- Axle of a small plastic guide roller in a moving carriage.
- Datum: the roller's middle.
- Roller: bore 5.2 mm, 72 mm long, free to turn.
- Bracket: two sheet ears with 5.2 mm holes, outer faces 38 mm either side of the datum. The pin is pushed in from one side and must not work its way out.
- Room: 49 mm to each side.
- Load: up to 60 N, spread along the roller, from a sealing strip.
- Dusty air; no lubrication after assembly.
- 1,200 a year, four in each product.

The 5.2 mm holes call for a 5 mm pin. The check is bending: 60 N spread over 76 mm gives 570 N mm, or about 46 MPa in 5 mm. That is little for steel.

I use stainless 303. It turns cleanly in long runs of small parts and needs no plating, which would spoil the running surface.

- A groove near each end, 4 mm in diameter and 0.8 mm wide, takes an E-clip. The pin can then go in from either side and come out again for a new roller.
- The grooves start 38.3 mm from the middle, 0.3 mm outside the ears, so the clips never pinch the bracket.
- The pin is 82 mm long. That leaves 1.9 mm of metal beyond each groove and 8 mm of room at each side.
- Both ends are chamfered for threading through the roller.

The part in CadQuery (millimetres):

```python
"""Roller pin."""

import cadquery as cq

LEAD = 0.5  # lead-in chamfer on shaft ends
PIN_D = 5
PIN_LENGTH = 82
PIN_GROOVE = (4, 0.8)
PIN_CLIP_X = 38.3
PIN_GROOVES = [-PIN_CLIP_X - PIN_GROOVE[1], PIN_CLIP_X]


def groove(start, width, inner, outer):
    return (
        cq.Workplane("XY", origin=(0, 0, start))
        .circle(outer / 2)
        .circle(inner / 2)
        .extrude(width)
    )


pin = cq.Workplane("XY").cylinder(PIN_LENGTH, PIN_D / 2).edges("%CIRCLE").chamfer(LEAD)
for z in PIN_GROOVES:
    pin = pin.cut(groove(z, PIN_GROOVE[1], PIN_GROOVE[0], PIN_D + 1))

result = pin
```
